We need a screw that pulls a sprung steel clamp down onto a lathe insert. Measure along its axis from the plane where the head bears.

The seat is a 50° cone, touched on a 5.5 mm circle. It opens into a 6.2 mm recess 0.75 mm above the plane, and the head may rise 2.5 mm above the plane. Below is a 4.5 mm clearance hole, then an M4 × 0.7 thread from 12.4 mm down. The hole breaks out of the tool's base at 18.3 mm on its short side, and the screw must not reach that far.

The setter's 15IP six-lobe key gives 2.5 N m, sometimes 3.75. The pull is then 2.2 kN; design for 3.9. The seat swings about 0.3° as the clamp closes. The screw is slackened at every edge change and works in coolant. Quantity: 5,000 a year in new tools, several times more as spares.

At 3.9 kN the M4 core, about 7.75 mm² in area, carries some 500 MPa. At a friction of 0.1 the thread also takes about 1.2 of the 3.75 N m, which twists the core to some 200 MPa; together that makes about 610 MPa. 42CrMo4 hardened to class 12.9 yields near 1,100 MPa, so the margin is ample.

The seat swings while the head is loaded, so a plain cone would bear on one edge. The underside is crowned to a 12 mm radius and touches the seat on the 5.5 mm circle, where it can rock.

The head is 6 mm across, which leaves 0.1 mm all round in the recess, and its top stands 2 mm above the bearing plane. The six-lobe socket is 1.9 mm deep and keeps about 1 mm of steel between its corner and the cone.

At 19 mm overall, the tip ends 17 mm below the bearing plane. That engages about 4.3 mm of thread and stays inside the base.

With the spares counted, cold heading suits the numbers. The thread is rolled on a 3.55 mm blank and stops short of the head. Blackening and oil protect the surface.

CAD program (OpenSCAD, mm):

```openscad
// Clamp screw. The origin is the middle of the head's top.

$fn = 96;
eps = 0.01;

screw_head = 6;
rim_radius = 0.3;
// six-lobe socket for the 15IP key; its two diameters are those of size 15 in ISO 10664
socket_outer = 3.35;
socket_inner = 2.4;
flute_radius = 0.6;
lobe_radius = 0.2;
socket_mouth = 3.5;
socket_lead = 0.3;
socket_depth = 1.9;
head_cone = 25;  // a 50 degree seat; its friction locks the screw and limits its pull to what the sprung clamp bears
// the head's cone is crowned, so that it rocks in its seat as the clamp swings
bearing_circle = 5.5;
bearing_depth = 2;
crown = 12;
// M4 to ISO 261
thread = 4;
pitch = 0.7;
screw_length = 19;
thread_length = 13.5;
screw_blank = thread - 0.65 * pitch;

neck = screw_blank / 2;
start = thread_length - screw_length;
point = pitch / 2;
crown_steps = 24;

module socket() {
    offset(r = lobe_radius) offset(delta = -lobe_radius)
        difference() {
            circle(socket_outer / 2);
            for (a = [0 : 60 : 300])
                rotate(a) translate([socket_inner / 2 + flute_radius, 0]) circle(flute_radius);
        }
}

// Height of the head's underside at radius r; the crown touches the seat on the bearing circle.
function crown_height(r) =
    let (inward = r - bearing_circle / 2 + crown * cos(head_cone))
    crown * sin(head_cone) - sqrt(pow(crown, 2) - pow(inward, 2)) - bearing_depth;

// Point of the head's underside at radius r.
function on_crown(r) = [r, crown_height(r)];

module profile() {
    polygon(concat(
        [for (a = [0 : 3.75 : 90])
            [screw_head / 2 - rim_radius + rim_radius * cos(a), -rim_radius + rim_radius * sin(a)]],
        [
            [socket_mouth / 2, 0],
            [socket_mouth / 2 - 2 * socket_lead, -socket_lead],
            [0, -socket_lead],
            [0, -screw_length],
            [thread / 2 - point, -screw_length],
            [thread / 2, point - screw_length],
            [thread / 2, start - point],
            [neck, start]
        ],
        [for (i = [0 : crown_steps])
            on_crown(neck + (screw_head / 2 - neck) * i / crown_steps)]
    ));
}

difference() {
    rotate_extrude() profile();
    translate([0, 0, -socket_depth])
        linear_extrude(height = socket_depth + eps) socket();
}
```
